- Job: hold the outer ring of a motor's front bearing in its housing, and close the gap round the turning shaft.
- Datum: the housing's mounting face, distances rearward.
- Housing: recess 106.6 across with its floor at 6.5, then an 85 bore; four M5 threads on a 95 circle at 45°.
- Bearing: 85 outside, front face at 13.
- Shaft: 44.95 diameter, up to 3000 rpm. A circlip on it fills 11.25 to 13, out to radius 27.
- Some customers add an oil seal, 45 x 62 and up to 10 wide, from the front.
- The front may stand no more than 3.2 ahead of the datum, or it meets the machine.
- Load: 630 N forward from the bearing. Chips and coolant splash.
- Quantity: 6,000 a year.

The screws must clamp the bearing and not merely the rim. So the rim is 8.8 mm thick on a part 15.5 mm long: when the spigot touches the bearing, the rim still stands 0.2 mm off the recess floor. The load is light, 630 / 4 = 158 N a screw, and aluminium is enough. Die casting forms the dished front and eight shallow pockets, which thin the rim to about 4.8 mm. Only the back, the seal seat and the holes are machined.

The seal seat is 62 mm across, with its floor 10 mm behind the front face; the dish leaves about 5.7 mm of wall to grip the seal. Behind it a 3 mm web with a 46 mm hole leaves 0.5 mm round the shaft, a narrow gap that never rubs. The web ends 0.75 mm ahead of the circlip. Counterbores 5.2 mm deep take the M5 heads below the front face, which itself lies 2.5 mm ahead of the datum.

The part in build123d (millimetres):

```python
"""Bearing retainer. Z runs rearward from its front face, which lies 2.5 ahead of the datum."""

from functools import cache
from math import cos, radians, sin
from build123d import *

SKIM, BLEND = 0.5, 0.8  # machining stock and corner radius on die castings
CLEARANCE = {2.5: 2.7, 3: 3.4, 4: 4.5, 5: 5.5, 6: 6.6, 10: 11}
RECESS_AT = 6.5
FRONT_BEARING, FRONT_BEARING_AT = (45, 85, 19, 12, 10), 13  # 6209
RETAINER_D, RETAINER_AT, RETAINER_PCD = 106, -2.5, 95
RETAINER_SINK_D, RETAINER_SINK = 9, 5.2
DISH_D, SEAL_D, SEAL_DEPTH, SHAFT_HOLE = 77, 62, 10, 46
RETAINER_WEB, RETAINER_DRAW = 3, 0.2  # the rim stands off its seat, so that the screws clamp the bearing
POCKET_R, POCKET_W, POCKET_DEPTH, POCKET_FROM, POCKET_TO = 45, 8, 4, 5.5, 34.5


def polar(radius, angle):
    return radius * cos(radians(angle)), radius * sin(radians(angle))


def circle_of(radius, count, start=0):
    return [polar(radius, start + k * 360 / count) for k in range(count)]


RETAINER_SCREWS = circle_of(RETAINER_PCD / 2, 4, 45)


def half_section(points):
    """The half section of a round piece, from (radius, z) points."""
    with BuildSketch(Plane.XZ) as section:
        with BuildLine():
            Polyline(points, close=True)
        make_face()
    return section.sketch


def discs(points, d, plane):
    with BuildSketch(plane) as spots:
        with Locations(points):
            Circle(d / 2)
    return spots.sketch


def level(z):
    return Plane.XY.offset(z)


RIM_T, RETAINER_L = RECESS_AT - RETAINER_AT - RETAINER_DRAW, FRONT_BEARING_AT - RETAINER_AT
RETAINER_SPIGOT_R = FRONT_BEARING[1] / 2 - 0.03
RETAINER_BACK = [(RETAINER_SPIGOT_R - 0.5, RETAINER_L), (RETAINER_SPIGOT_R, RETAINER_L - 0.5), (RETAINER_SPIGOT_R, RIM_T), (RETAINER_D / 2 + 1, RIM_T)]
SEAL_SEAT = [(SEAL_D / 2, 0), (SEAL_D / 2, SEAL_DEPTH), (SHAFT_HOLE / 2, SEAL_DEPTH), (SHAFT_HOLE / 2, RETAINER_L)]  # takes the optional oil seal 45 x 62


@cache
def retainer_casting():
    rim, seal, spigot, hole, web = RETAINER_D / 2, SEAL_D / 2 - SKIM, RETAINER_SPIGOT_R + SKIM, SHAFT_HOLE / 2 - SKIM, SEAL_DEPTH + RETAINER_WEB
    with BuildPart() as casting:
        with BuildSketch(Plane.XZ) as section:
            Polygon((rim - 0.9, 0), (rim - 0.3, 0.6), (rim, RIM_T + SKIM), (spigot + 0.2, RIM_T + SKIM), (spigot, RETAINER_L + SKIM), (spigot - 3.8, RETAINER_L + SKIM), (spigot - 4.4, RIM_T - 1.8), (seal + 3.6, RIM_T - 1.8),
                    (seal + 3.2, web), (hole, web), (hole - 0.2, RIM_T + SKIM), (seal - 0.4, RIM_T + SKIM), (seal, 4.5), (DISH_D / 2 - 0.5, 1.2), (DISH_D / 2, 0), align=None)
            fillet([v for v in section.vertices() if seal - 1 < v.X < rim - 1 and 4 < v.Y < web - 1], BLEND)
        revolve(axis=Axis.Z)
        for start in (k * 90 + a for k in range(4) for a in (POCKET_FROM, 90 - POCKET_TO)):
            add(retainer_pocket(start), mode=Mode.SUBTRACT)
        # Ejector pads in the four side pockets
        with Locations([(*polar(POCKET_R, side + way * (POCKET_FROM + POCKET_TO) / 2), POCKET_DEPTH) for side in (0, 180) for way in (1, -1)]):
            Cylinder(2.8, 0.8)
        extrude(discs(RETAINER_SCREWS, 5, Plane.XY), RIM_T + SKIM, taper=3, mode=Mode.SUBTRACT)
    return casting.part


def retainer_pocket(start):
    with BuildPart() as pocket:
        for depth, draft in ((0, 0), (POCKET_DEPTH, 0.5)):
            with BuildSketch(level(depth)) as outline:
                with BuildLine():
                    a, b = start + draft * 1.3, start + POCKET_TO - POCKET_FROM - draft * 1.3
                    inner = CenterArc((0, 0), POCKET_R - POCKET_W / 2 + draft, a, b - a)
                    outer = CenterArc((0, 0), POCKET_R + POCKET_W / 2 - draft, a, b - a)
                    Line(inner @ 0, outer @ 0)
                    Line(inner @ 1, outer @ 1)
                make_face()
                fillet(outline.vertices(), 1.8 - draft)
        loft(ruled=True)
        fillet(pocket.edges().group_by(Axis.Z)[-1], 0.6)
    return pocket.part


with BuildPart() as retainer:
    add(retainer_casting())
    revolve(half_section([(0, RETAINER_L + 1), (0, RETAINER_L), *RETAINER_BACK, (RETAINER_D / 2 + 1, RETAINER_L + 1)]), Axis.Z, mode=Mode.SUBTRACT)
    revolve(half_section([(0, 0), *SEAL_SEAT, (0, RETAINER_L)]), Axis.Z, mode=Mode.SUBTRACT)
    extrude(discs(RETAINER_SCREWS, CLEARANCE[5], Plane.XY), RIM_T, mode=Mode.SUBTRACT)
    extrude(discs(RETAINER_SCREWS, RETAINER_SINK_D, Plane.XY), RETAINER_SINK, mode=Mode.SUBTRACT)

result = retainer.part
```
